Hollow shaft of a tool-changing spindle, 40,000 rpm. Datum: rear end.

- Bearings: two 12 × 21 × 5 at 10 to 20; two 15 × 24 × 5 at 88 and 105, spacer between. Lock nuts M12 × 0.75 and M15 × 0.75 behind each pair.
- Motor dog: blade 3 thick, Ø10.2, reaching 2.7 in; 0.15 N m peak.
- Drawbar inside moves 2.2 forward. Ø8 disc springs with Ø8.18 end seats lie from 9.3 to 48.3, 225 to 370 N; stem Ø6 in front.
- A Ø3 pin crosses the stem at 53 and joins it to a sliding collar outside, bore Ø14.03.
- Drawbar head: Ø10, from 85.6, with three Ø3 balls at 92.2. They are held in when clamped and move out 1 mm after the stroke.
- Holder: 1:10 taper, Ø11.6 at 111.4, then a Ø13.6 neck.
- 30 N sideways at 133.
- 300 a year.

Balls, taper and bearing seats need hard surfaces, and the thin tube between them should stay tough. I turn and mill the shaft from 16MnCr5, mask both threads so that they don't turn brittle, and case-harden it 0.3 to 0.4 mm deep. Then I grind the seats, the taper, the Ø8.2 and Ø10.04 bores and the Ø14 on which the collar slides.

The bore steps with its contents: Ø8.2 for the springs, Ø6.2 for the stem, Ø10.04 for the head. The step at 48.3 takes the springs' 370 N on about 20 mm², or 19 MPa. At 92.5 the bore opens by a ramp into a Ø12.1 groove, which gives the balls 1.03 mm to move out. The wall there is 1.45 mm.

The pin's slot is 6.7 mm long: pin, stroke and 0.7 mm spare at each end, so the pin never stops the drawbar. A 3.1 mm slot across the rear end takes the dog.

The nose is Ø19, a shoulder for the front bearing. Its end has a 17 mm hexagon, where a socket holds the shaft while the nuts are tightened.

The part in build123d (millimetres):

```python
"""Spindle shaft. Its rear end is at z = 0; the stations, whose names end in _Z, count from a point 26 mm behind that."""

import math
from build123d import *

RELEASE_STROKE = 3.2
RELEASE_GAP = 1
DRAW_STROKE = RELEASE_STROKE - RELEASE_GAP
FINE, RELIEF_W = 0.75, 1.5  # fine threads and their reliefs
RELEASE_FACE_Z = 74.5
FRONT_BEARING = (15, 24, 5)
REAR_BEARING = (12, 21, 5)
SHOULDER_Z = 136
SPACER_L = 12
REAR_BEARING_Z = 36
SPACER_Z = SHOULDER_Z - FRONT_BEARING[2] - SPACER_L
INNER_BEARING_Z = SPACER_Z - FRONT_BEARING[2]
REAR_SHOULDER_Z = REAR_BEARING_Z + 2 * REAR_BEARING[2]
SHAFT_Z, SHAFT_END_Z, SHAFT_D, SHAFT_NOSE_D, SHAFT_AF, SHAFT_FLATS_L, SHAFT_TAIL_D, SHAFT_TAIL_L = 26, 140.2, 14, 19, 17, 2.2, 10.8, 4
RING_GAP = 0.3
FRONT_NUT_THREAD = 15
NUT_L = 6
TAPER_Z, TAPER_D, TAPER = 137.4, 11.6, 1 / 10
GRIP_BORE, GRIP_FLOOR_Z, GRIP_GROOVE_D, GRIP_GROOVE_Z, GRIP_GROOVE_L = 10.04, 111.2, 12.1, 118.5, 3.7
STACK_BORE = 8.2
STACK_Z = 36.3
STACK_L = 37
SPRING_SEAT_T = 1
STACK_FLOOR_Z = STACK_Z + STACK_L + SPRING_SEAT_T
STEM_BORE = 6.2
THRUST_Z = RELEASE_FACE_Z + RELEASE_GAP
THRUST_L = 7
CROSS_PIN_D = 3
PIN_SLOT_W = CROSS_PIN_D + 0.1
PIN_SLOT_L = PIN_SLOT_W + DRAW_STROKE + 2 * 0.7  # spare at both ends: the pin never stops the drawbar
CROSS_PIN_Z = THRUST_Z + THRUST_L / 2
HOLDER_NECK_D = 13.6
DOG_BLADE_W = 3
DOG_SLOT_L = 4


def section(*corners, origin=0):
    """Half section of a round piece: corners are (diameter, z) or (diameter, z, chamfer); the station origin becomes z = 0."""
    points = [Vector(corner[0] / 2, corner[1] - origin) for corner in corners]
    outline = []
    for i, (point, corner) in enumerate(zip(points, corners)):
        neighbours = (points[i - 1], points[(i + 1) % len(points)])
        outline += [point + (other - point).normalized() * corner[2] for other in neighbours] if len(corner) > 2 else [point]
    with BuildSketch(Plane.XZ) as sketch:
        Polygon(*outline, align=None)
    return sketch.sketch


def relief(thread, pitch=FINE):
    """Diameter of the relief behind an outside thread."""
    return thread - 1.6 * pitch


def radial(angle, r, z):
    """A plane at that angle round the axis, whose normal points outward and whose x runs along the axis."""
    way = Vector(math.cos(math.radians(angle)), math.sin(math.radians(angle)), 0)
    return Plane(way * r + Vector(0, 0, z), x_dir=(0, 0, 1), z_dir=way)


def hexagon(across, z):
    """What a spanner hexagon takes away, as a sketch at that height."""
    with BuildSketch(Plane.XY.offset(z)) as sketch:
        Circle(across)
        RegularPolygon(across / 2, 6, major_radius=False, mode=Mode.SUBTRACT)
    return sketch.sketch


def taper_d(z):
    return TAPER_D - (TAPER_Z - z) * TAPER


rear, front, mouth = REAR_BEARING[0], FRONT_BEARING[0], HOLDER_NECK_D + 2 * RING_GAP
groove_end, ramp = GRIP_GROOVE_Z + GRIP_GROOVE_L, (GRIP_GROOVE_D - GRIP_BORE) / 2
rear_run_out, front_run_out = REAR_BEARING_Z - 1, INNER_BEARING_Z - 1
with BuildPart() as shaft:
    revolve(section((STACK_BORE, SHAFT_Z, 0.3), (SHAFT_TAIL_D, SHAFT_Z, 0.3), (SHAFT_TAIL_D, SHAFT_Z + SHAFT_TAIL_L), (rear, SHAFT_Z + SHAFT_TAIL_L + 0.6), (rear, rear_run_out),
                    (relief(rear), rear_run_out), (relief(rear), rear_run_out + RELIEF_W), (rear, rear_run_out + RELIEF_W, 0.3), (rear, REAR_SHOULDER_Z), (SHAFT_D, REAR_SHOULDER_Z),
                    (SHAFT_D, front_run_out - NUT_L - 0.5), (FRONT_NUT_THREAD, front_run_out - NUT_L), (FRONT_NUT_THREAD, front_run_out), (relief(FRONT_NUT_THREAD), front_run_out),
                    (relief(FRONT_NUT_THREAD), front_run_out + RELIEF_W), (front, front_run_out + RELIEF_W, 0.4), (front, SHOULDER_Z), (SHAFT_NOSE_D, SHOULDER_Z, 0.3),
                    (SHAFT_NOSE_D, SHAFT_END_Z, 0.4), (mouth, SHAFT_END_Z, 0.5), (mouth, TAPER_Z, 0.2), (TAPER_D, TAPER_Z),
                    (taper_d(groove_end), groove_end), (GRIP_GROOVE_D, groove_end), (GRIP_GROOVE_D, GRIP_GROOVE_Z + ramp), (GRIP_BORE, GRIP_GROOVE_Z), (GRIP_BORE, GRIP_FLOOR_Z),
                    (STEM_BORE, GRIP_FLOOR_Z), (STEM_BORE, STACK_FLOOR_Z), (STACK_BORE, STACK_FLOOR_Z), origin=SHAFT_Z), Axis.Z)
    with BuildSketch(radial(90, 0, CROSS_PIN_Z + DRAW_STROKE / 2 - SHAFT_Z)):
        SlotOverall(PIN_SLOT_L, PIN_SLOT_W)
    extrude(amount=SHAFT_D, both=True, mode=Mode.SUBTRACT)
    with BuildSketch(radial(90, 0, 0)):
        RectangleRounded(2 * DOG_SLOT_L, DOG_BLADE_W + 0.1, 1.25)  # slot for the drive dog
    extrude(amount=SHAFT_D, both=True, mode=Mode.SUBTRACT)
    extrude(hexagon(SHAFT_AF, SHAFT_END_Z - SHAFT_Z), -SHAFT_FLATS_L, mode=Mode.SUBTRACT)  # a socket holds the shaft here while the nuts are tightened

result = shaft.part
```
